Main lid for a bench-top laser engraver; the user lifts it for every job.

Datum: the pivot axis, distances forward and down. 5 mm pivots enter from both sides, between supports 521 mm apart, with a 1 mm washer beside the lid at the left and a 3.5 mm spacer at the right. The cabinet's top is 6 mm above the axis and runs level to 128 mm forward. It then slopes down by 50 mm to the front face, 328 mm forward. There the lid rests on a ledge 135 mm below the axis. A fixed bridge stands 11.8 mm behind the axis, and the lid must turn 125° past it.

On the slope it carries a clear pane, 442 x 184 x 3 mm, on eight M4 screws round a 424 x 169 mm rectangle. The front takes a handle (two M3, 96 mm apart) and, 148 mm to each side, a finger ledge (two M3, 80 mm apart), all 88 mm down. A safety switch at the left, near the front, needs an edge 15 mm below the skin.

Keep it light: 20 N to lift. 1,500 a year.

Low weight points to thin sheet, with its stiffness from folds. One piece of 1 mm DC01 steel forms the rear flange, top, slope, front and a 15 mm return that sits on the ledge. With the window cut out, that is about 188,000 mm², or 1.5 kg.

Flanges 15 mm deep close both sides. They stiffen the skin, hold the pivots, and the left one works the switch. They are mitred at each bend and welded there. The 5.3 mm pivot holes are drilled in line afterwards, because folding would shift them.

The rear edge is 8.8 mm behind the axis. Its corner swings on a radius of √(8.8² + 6²) = 10.7 mm, so it clears the bridge by 1.1 mm.

The window is 400 x 151 mm with 12 mm corners, so the pane overlaps the steel by 16 mm or more all round. The pane's holes lie in that border. The lid is powder coated.

The model, in FreeCAD:

```python
"""Lid, shut. X runs from the cabinet's left side, Y backward from its front face and Z up from the table; the pivot axis is at Y 328.2, Z 256."""

import FreeCAD as App
import Part
from FreeCAD import Vector
from math import atan2, cos, degrees, radians, sin, tan

WIDTH = 800
TOP = 262
SHOULDER, KNEE = 212, 200  # height at the front, and where the slope meets the top
T = 1
RIM, RETURN = 30, 15
LEDGE_Z = 121
BRIDGE_FRONT = 340
SLANT = atan2(TOP - SHOULDER, KNEE)
SLOPE = App.Placement(Vector(0, 0, SHOULDER), App.Rotation(Vector(1, 0, 0), degrees(SLANT)))
GAP = 1.5
COVER_OPEN = 130
LID_X = (RIM + GAP, 547)
LID_REAR = 337
OUTLINE = [(LID_REAR, TOP), (KNEE, TOP), (0, SHOULDER), (0, LEDGE_Z)]
PIVOT_Z, PIVOT_HOLE = TOP - 6, 5.3
PIVOT_Y = BRIDGE_FRONT + 2 * T - (6 + 2 * T - (6 - 2 * T) * cos(radians(COVER_OPEN))) / sin(radians(COVER_OPEN))
LID_MID = sum(LID_X) / 2
WINDOW_AT, WINDOW = (LID_MID, 95.5), (400, 151)
WINDOW_SCREWS = [(LID_MID + 212 * i, WINDOW_AT[1] + 84.5 * j) for i in (-1, 0, 1) for j in (-1, 0, 1) if i or j]
HANDLE_Z = 168
HANDLE_SPAN = 96
FITTING_XS, FITTING_SPAN = (LID_MID - 148, LID_MID + 148), 80
X = Vector(1, 0, 0)
Y = Vector(0, 1, 0)
Z = Vector(0, 0, 1)


def folded(placement, path, length):
    """Sheet that lies to the left of a path, which bends to the left; the inside radius is one thickness."""
    face = [Vector(p[0], p[1], 0) for p in path]
    left = [Vector(a.y - b.y, b.x - a.x, 0).normalize() for a, b in zip(face, face[1:])]
    back = [p + (a + b) * (T / (1 + a.dot(b))) for p, a, b in zip(face, left[:1] + left, left + left[-1:])]
    section = Part.Face(Part.makePolygon([*face, *back[::-1], face[0]]))
    sheet = section.extrude(Z * length)
    for corners, radius in ((back, T), (face, 2 * T)):
        middles = [Part.Vertex(p + Z * (length / 2)) for p in corners[1:-1]]
        bends = [e for e in sheet.Edges if any(e.distToShape(m)[0] < 1e-5 for m in middles)]
        sheet = sheet.makeFillet(radius, bends)
    sheet.Placement = placement
    return sheet


def edging(outline, section, ends=2.3):
    """A flange of this section along an outline in y and z, mitred where the outline bends."""
    points = [Vector(0, *p) for p in outline]
    ways = [(b - a).normalize() for a, b in zip(points, points[1:])]
    short = [ends, *[2 * T * tan(a.getAngle(b) / 2) + 0.45 for a, b in zip(ways, ways[1:])], ends]
    strips = []
    for a, b, way, start, end in zip(points, points[1:], ways, short, short[1:]):
        placement = App.Placement(a + way * start, App.Rotation(X, way.cross(X), way))
        strips.append(folded(placement, section, (b - a).Length - start - end))
    flange = strips[0].multiFuse(strips[1:])
    for corner, a, b in zip(points[1:], ways, ways[1:]):
        # this hairline is welded shut
        way = (a + b).normalize()
        hairline = Part.makeBox(2 * WIDTH, 4 * RETURN, 0.6, Vector(-WIDTH, -2 * RETURN, -0.3))
        hairline.Placement = App.Placement(corner, App.Rotation(X, way.cross(X), way))
        flange = flange.cut(hairline)
    return flange


# Rear flange, top, slope, lip and the lip's return
lid = folded(
    App.Placement(Vector(LID_X[0] + 2 * T, 0, 0), App.Rotation(Y, Z, X)),
    [(LID_REAR, TOP - RETURN), *OUTLINE, (RETURN, LEDGE_Z)],
    LID_X[1] - LID_X[0] - 4 * T,
)

right_flange = edging(OUTLINE, [(LID_X[1], -RETURN), (LID_X[1], 0), (LID_X[1] - 6, 0)])
left_flange = right_flange.mirror(Vector(LID_MID, 0, 0), X)
lid = lid.fuse(right_flange).fuse(left_flange).removeSplitter()

corner = Vector(WINDOW_AT[0] - WINDOW[0] / 2, WINDOW_AT[1] - WINDOW[1] / 2, -2 * T)
opening = Part.makeBox(*WINDOW, 3 * T, corner)
opening = opening.makeFillet(12, [e for e in opening.Edges if e.BoundBox.ZLength > T])
screws = [Part.makeCylinder(4.5 / 2, 3 * T, Vector(x, y, -2 * T)) for x, y in WINDOW_SCREWS]
for cutter in [opening, *screws]:
    cutter.Placement = SLOPE.multiply(cutter.Placement)
    lid = lid.cut(cutter)

front_holes = [(LID_MID + i * HANDLE_SPAN / 2, HANDLE_Z) for i in (-1, 1)]
front_holes += [(x + i * FITTING_SPAN / 2, HANDLE_Z) for x in FITTING_XS for i in (-1, 1)]
for x, z in front_holes:
    lid = lid.cut(Part.makeCylinder(3.4 / 2, 3 * T, Vector(x, -T, z), Y))

lid = lid.cut(Part.makeCylinder(PIVOT_HOLE / 2, WIDTH, Vector(0, PIVOT_Y, PIVOT_Z), X))

result = lid.removeSplitter()
Part.show(result)
```
